A table-mounted SCARA robot stands on this part, which holds the shoulder motor and reducer; 3,000 are needed a year, for dry indoor use. Measured from the shoulder axis and the table, it meets four M8 bolts at x 45 and -105, y ±75, and two 6 mm pins at x 45, y ±55; a reducer 110 across, seated at 166 high with twelve M4 on 102 and a 74 × 1.5 O-ring; and under it, shaft up, a motor with its face at 156, pilot 70, four tapped M5 on 90, corners 104 across, 98 long. It also takes an M32 conduit fitting at x -115, two M8 stop screws at radius 81, ±144° from the front, four M4 accessory screws on top, and a rear plate on M4 at y ±57, 5.5 and 160.5 high. The arm sweeps past at 172.5, and its buffered stop, 18 across at radius 81, at 167.5, with 170 N m of drive torque and up to 340 N m of tilt; when the arm points to the front, its 3 mm zero mark is over y 61.5; the table strip is 200 wide.

The tilt is the main load: 340 N m over bolts 150 mm apart is about 1,100 N for each of two, which M8 takes easily. At 3,000 a year a gravity die in A356 pays, and gives foot, walls and deck in one piece. A core drawn to the rear leaves a room 109 mm wide and round in front, which takes the motor's 104 mm corners from behind. The walls are 4 mm at the front waist.

Over the motor the deck is 10 mm thick, the distance between the two given faces. Since the motor's flange is tapped, its screws go down through the deck in counterbores and the reducer then covers them. The O-ring's groove looks up, so the ring stays put during assembly. A rim 2.5 mm high centres the reducer.

The sole is relieved by 0.5 mm over its middle 124 mm, so the base stands on its two bolted wings and can't rock on a high spot between them. The foot is 170 mm wide.

The model, in build123d:

```python
"""Base."""

import functools
import math
from build123d import *

J1_RANGE = 132
CLEAR = {3: 3.4, 4: 4.5, 5: 5.5, 6: 6.6, 8: 9}
PITCH = {3: 0.5, 4: 0.7, 5: 0.8, 6: 1, 8: 1.25}
TAP_DRILL = {3: 2.5, 4: 3.3, 5: 4.2, 6: 5, 8: 6.8}
STOCK = 1
DRAFT = 1.2
LEAD_IN = 0.5
CAST_FILLET = 2
EDGE_BREAK = 0.3  # on the castings' milled edges that a hand meets
MARK_D, MARK_H = 3, 3  # the shoulder's zero mark
BASE_MARK = 61.5
RING_SCREWS = 12
O_CORD = 1.5
J1_GEAR = dict(d=110, ring_pcd=102, race=89, spline_d=85, spline_pcd=77, cup=62, screw=4, hub=40, washer_pcd=29, shaft_end=25, flange_ring=74, spline_ring=66, ratio=80)
BIG_MOTOR = dict(side=80, corner=104, pilot=70, pcd=90, screw=5, tapped=True, flange=8, body=76, length=98, shaft=19, reach=35, key=6, key_length=18, rotor=42)
O_GROOVE = 1.2
FOOT_FRONT, FOOT_HALF, FOOT_T, FOOT_CORNER, FOOT_PITCH, FOOT_HOLE_X = 67, 85, 10, 9, 150, 45
FOOT_HOLES = [(x, s * FOOT_PITCH / 2) for x in (FOOT_HOLE_X, FOOT_HOLE_X - FOOT_PITCH) for s in (1, -1)]
DOWEL_D, DOWEL_HOLES = 6, [(FOOT_HOLE_X, 55), (FOOT_HOLE_X, -55)]
FOOT_SEAT_W, FOOT_SEAT, SOLE_RELIEF = 20, 9, 0.5  # seats of the four bolts; the base stands on its two wings
BASE_R, BASE_REAR, BASE_TOP, BASE_BOSS_R, BASE_BOSS_TOP = 62, -140, 166, 58.5, 168.5
BASE_CREASE = (124, 119, 103)  # heights at the front, half way back and at the rear
BASE_WAIST_R = 58.5
BASE_ROOM_R, BASE_FLOOR, BASE_ROOM_CORNERS = 54.5, 5.5, (10, 5)
J1_MOTOR_FACE = BASE_TOP - 10
J1_MOTOR_SEAT_D, J1_MOTOR_SCREW_SEAT, J1_MOTOR_SCREW_BORE = 107, BASE_TOP - 5.5, 9.5
CONDUIT_X = -115
CONDUIT_THREAD = 32
J1_STOP_R = 81
STOP_HEAD = 13
BUFFER_D = 18
J1_OVERTRAVEL = 1
J1_STOP_ANGLE = J1_RANGE + J1_OVERTRAVEL + 2 * math.degrees(math.asin((STOP_HEAD + BUFFER_D) / 4 / J1_STOP_R))
J1_STOPS = [(J1_STOP_R * math.cos(math.radians(J1_STOP_ANGLE)), s * J1_STOP_R * math.sin(math.radians(J1_STOP_ANGLE))) for s in (1, -1)]
BASE_ACCESSORY = [(x, y) for x in (-100, -120) for y in (50, -50)]
REAR_SCREWS = [(y, z) for y in (57, -57) for z in (5.5, 160.5)]
UP = (Align.CENTER, Align.CENTER, Align.MIN)
CUT = Mode.SUBTRACT


def lean(height, angle=DRAFT):
    return height * math.tan(math.radians(angle))


def circle_of(pcd, count, start=0, at=(0, 0)):
    turns = [math.radians(start + 360 * k / count) for k in range(count)]
    return [(at[0] + pcd / 2 * math.cos(a), at[1] + pcd / 2 * math.sin(a)) for a in turns]


def rounds(spots, d, z0, z1, mode=Mode.ADD):
    """Cylinders from z0 to z1."""
    with Locations(*[(x, y, min(z0, z1)) for x, y in spots]):
        Cylinder(d / 2, abs(z1 - z0), align=UP, mode=mode)


def bosses(spots, d, tip, root, mode=Mode.ADD, angle=DRAFT):
    """Drafted bosses or cored holes, d across at their tip."""
    radii = (d / 2, d / 2 + lean(abs(tip - root), angle))
    with Locations(*[(x, y, min(tip, root)) for x, y in spots]):
        Cone(*(radii if tip < root else radii[::-1]), abs(tip - root), align=UP, mode=mode)


def turned(profile, mode=Mode.ADD, at=(0, 0)):
    """Revolves a list of (radius, z) about the upright through at."""
    section = Face(Wire.make_polygon([(at[0] + r, at[1], z) for r, z in profile]))
    revolve(section, Axis((*at, 0), (0, 0, 1)), mode=mode)


def lead_in(d, z, way, at=(0, 0), size=LEAD_IN, mode=CUT):
    """Chamfers the mouth of a bore at height z; way is the side that it opens to."""
    turned([(0, z), (d / 2 + size, z), (d / 2, z - way * size), (0, z - way * size)], mode, at)


def countersunk(spots, d, z, way):
    """Breaks the mouths of holes."""
    for at in spots:
        lead_in(d, z, way, at, EDGE_BREAK)


def tap_depths(size, depth):
    """How deep the tap and the drill's full diameter go for a blind thread."""
    return depth, depth + math.ceil(2 * PITCH[size])


def tapped(spots, size, depth, plane, mode=CUT):
    """Blind tapped holes under a plane: the thread, and the drilled hole with its point."""
    r, drilled = TAP_DRILL[size] / 2, tap_depths(size, depth)[1]
    section = Face(Wire.make_polygon([(0, 0, 0), (size / 2, 0, 0), (size / 2, 0, -depth), (r, 0, -depth), (r, 0, -drilled), (0, 0, -drilled - lean(r, 20))]))
    hole = Solid.revolve(section, 360, Axis.Z)
    add([plane * Pos(x, y) * hole for x, y in spots], mode=mode)


def slab(z0, z1, x0=-600, x1=600, mode=CUT):
    with Locations(((x0 + x1) / 2, 0, z0)):
        Box(x1 - x0, 400, z1 - z0, align=UP, mode=mode)


def outline_of(solid, plane):
    """The outer edges of the largest face that lies in a plane."""
    faces = [face for face in solid.faces().filter_by(plane) if abs(plane.to_local_coords(face.center()).Z) < 0.001]
    return max(faces, key=lambda face: face.area).outer_wire()


def stadium(rear, rear_r, front, front_r, z):
    """Two circles on the X axis and their tangents."""
    s = (rear_r - front_r) / (front - rear)
    a, b = [(x + r * s, r * math.sqrt(1 - s * s), z) for x, r in ((rear, rear_r), (front, front_r))]
    far = lambda p: (p[0], -p[1], z)
    return Wire([Edge.make_line(a, b), Edge.make_three_point_arc(b, (front + front_r, 0, z), far(b)), Edge.make_line(far(b), far(a)), Edge.make_three_point_arc(far(a), (rear - rear_r, 0, z), a)])


def base_ring(front_r, rear_half, heights):
    """The base's outline, round in front, at three heights: front, half way and rear."""
    rear = BASE_REAR - 4
    side = lambda s: [(0, s * front_r, heights[0]), (rear / 2, s * (front_r + rear_half) / 2, heights[1]), (rear, s * rear_half, heights[2])]
    left, right = side(1), side(-1)
    return Wire([Edge.make_three_point_arc(right[0], (front_r, 0, heights[0]), left[0]), Edge.make_spline(left, parameters=[0, 1, 2]), Edge.make_line(left[2], right[2]), Edge.make_spline(right[::-1], parameters=[0, 1, 2])])


@functools.cache
def base_body():
    """The outside of the base as cast, with stock on sole, top and rear."""
    rear, top, reach = BASE_REAR - STOCK, BASE_TOP + STOCK, FOOT_HALF + 5
    with BuildPart() as foot:
        with BuildSketch(Plane.XY.offset(-STOCK)) as plan:
            with Locations((rear, 0)):
                Rectangle(FOOT_FRONT + 1 - rear, 2 * FOOT_HALF, align=(Align.MIN, Align.CENTER))
            chamfer(plan.vertices(), FOOT_CORNER - 2)
            fillet(plan.vertices(), FOOT_CORNER - 2)
        extrude(amount=FOOT_T + 5)
        section = lambda y, draft: Wire.make_polygon([(x, y, z) for x, z in ((rear - 1, -5), (FOOT_FRONT + 0.5 - draft, -5), (FOOT_FRONT + 0.5 - draft, FOOT_T + 1.2 - draft), (rear - 1, FOOT_T + 1.2 - draft))])
        add(Solid.make_loft([section(-reach, lean(reach, 1)), section(0, 0), section(reach, lean(reach, 1))], True), mode=Mode.INTERSECT)  # it draws out sideways
        for x, y in FOOT_HOLES:
            with BuildSketch(Pos(x, y, FOOT_SEAT) * Rot(-math.copysign(1, y), 0, 0 if y > 0 else 180)):
                Circle(FOOT_SEAT_W / 2)
                Trapezoid(FOOT_SEAT_W + 1, FOOT_SEAT_W, 88.5, rotation=180, align=(Align.CENTER, Align.MAX))
            extrude(amount=5, mode=CUT)
    with BuildPart() as body:
        add(Solid.make_loft([base_ring(BASE_R - 0.5, BASE_R, [4] * 3), base_ring(BASE_WAIST_R, BASE_R - 0.8, [z - 8 for z in BASE_CREASE]),
                             base_ring(BASE_R, BASE_R, BASE_CREASE), base_ring(BASE_R, BASE_R, [top] * 3)], True))
        slab(0, 200, rear - 10, rear)
        bosses([(0, 0)], 2 * (BASE_BOSS_R + STOCK), BASE_BOSS_TOP + STOCK, top, angle=3)
        add(foot.part)
        fillet([e for e in body.edges(Select.NEW) if e.center().X > rear + 1], CAST_FILLET)
    return body.part


@functools.cache
def base_room():
    """The hollow of the base, drawn out to the rear.."""
    rear, front = BASE_REAR - 30, BASE_ROOM_R + 5
    grow = lean(front - rear, 1)
    with BuildPart() as room:
        extrude(Face(stadium(rear - 80, BASE_ROOM_R + lean(80 - rear, 1), 0, BASE_ROOM_R, 0)), BASE_TOP, dir=(0, 0, 1))
        with BuildSketch(Plane.XZ):
            Polygon((rear, BASE_FLOOR - 1), (front, BASE_FLOOR - 1 + grow), (front, J1_MOTOR_FACE - 3), (rear, J1_MOTOR_FACE - 3 + grow), align=None)
        extrude(amount=FOOT_HALF, both=True, mode=Mode.INTERSECT)
        for way, radius in zip((-1, 1), BASE_ROOM_CORNERS):
            fillet([e for e in max(room.faces(), key=lambda f: way * f.normal_at().Z).edges() if e.center().X > rear + 1], radius)
    return room.part


def base_seat_core():
    """Cores the reducer's recess and the motor's pilot from above.."""
    with BuildPart() as core:
        bosses([(0, 0)], J1_GEAR["d"] - 2 * STOCK - 0.4, BASE_TOP + STOCK, BASE_TOP + 30, angle=3)
        bosses([(0, 0)], BIG_MOTOR["pilot"] - 2 * STOCK - 1, J1_MOTOR_FACE - 4, BASE_TOP + 1, angle=2)
    return core.part


@functools.cache
def base_casting():
    with BuildPart() as casting:
        add(base_body())
        add(base_room(), mode=CUT)
        add(base_seat_core(), mode=CUT)
    return casting.part


BASE_FACES = {"sole": Plane.XY, "deck": Plane.XY.offset(BASE_TOP), "boss": Plane.XY.offset(BASE_BOSS_TOP), "rear": Plane.YZ.offset(BASE_REAR)}


def base_faced():
    """The casting with its sole, rear, deck and boss milled."""
    with BuildPart() as faced:
        add(base_casting())
        slab(-5, 0)
        slab(-5, 200, BASE_REAR - 10, BASE_REAR)
        slab(BASE_BOSS_TOP, 200)
        with BuildSketch(BASE_FACES["deck"]):
            Rectangle(400, 200)
            Circle(BASE_BOSS_R, mode=CUT)
            Circle(J1_GEAR["d"] / 2)
        extrude(amount=10, mode=CUT)
    return faced.part


def o_groove(bore, face, way=-1, at=(0, 0)):
    """A groove that squeezes its O-ring by a fifth. As assembled each opens upward, so that the ring lies in it while the joint is closed."""
    inner, outer, floor = bore / 2 - 0.25, bore / 2 + O_CORD + 0.25, face + way * O_GROOVE
    turned([(inner, face), (outer, face), (outer, floor), (inner, floor)], CUT, at)


gear, motor, axis = J1_GEAR, BIG_MOTOR, [(0, 0)]
with BuildPart() as base:
    add(base_faced())
    chamfer([edge for name in ("deck", "boss", "rear") for edge in outline_of(base.part, BASE_FACES[name]).edges()], EDGE_BREAK)
    Box(400, 2 * BASE_R, SOLE_RELIEF, align=UP, mode=CUT)
    lead_in(gear["d"], BASE_BOSS_TOP, 1)
    rounds(axis, motor["pilot"], J1_MOTOR_FACE - 5, BASE_TOP, CUT)
    rounds(axis, J1_MOTOR_SEAT_D, J1_MOTOR_FACE - 10, J1_MOTOR_FACE, CUT)
    lead_in(motor["pilot"], J1_MOTOR_FACE, -1)
    o_groove(gear["flange_ring"], BASE_TOP)
    rounds(circle_of(gear["ring_pcd"], RING_SCREWS), gear["screw"], J1_MOTOR_FACE - 1, BASE_TOP, CUT)
    rounds(circle_of(motor["pcd"], 4, 45), CLEAR[motor["screw"]], J1_MOTOR_FACE - 1, BASE_TOP, CUT)  # the motor is screwed from above, under the reducer
    rounds(circle_of(motor["pcd"], 4, 45), J1_MOTOR_SCREW_BORE, J1_MOTOR_SCREW_SEAT, BASE_TOP, CUT)
    rounds(J1_STOPS, 8, J1_MOTOR_FACE - 8, BASE_TOP, CUT)
    tapped(BASE_ACCESSORY, 4, 6, Plane.XY.offset(BASE_TOP))
    countersunk(BASE_ACCESSORY, 4, BASE_TOP, 1)
    rounds([(CONDUIT_X, 0)], CONDUIT_THREAD, J1_MOTOR_FACE - 3, BASE_TOP, CUT)
    rounds([(0, BASE_MARK)], MARK_D, BASE_TOP - MARK_H, BASE_TOP, CUT)
    rounds(FOOT_HOLES, CLEAR[8], 0, FOOT_T + 2, CUT)
    rounds(DOWEL_HOLES, DOWEL_D, 0, FOOT_T + 2, CUT)
    for x, y in FOOT_HOLES:  # the bolt holes' upper edges are broken
        turned([(0, FOOT_SEAT - EDGE_BREAK), (CLEAR[8] / 2, FOOT_SEAT - EDGE_BREAK), (CLEAR[8] / 2 + 2 * EDGE_BREAK, FOOT_SEAT + EDGE_BREAK), (0, FOOT_SEAT + EDGE_BREAK)], CUT, (x, y))
    tapped([(-y, z) for y, z in REAR_SCREWS], 4, 10, Plane((BASE_REAR, 0, 0), (0, -1, 0), (-1, 0, 0)))

result = base.part
```
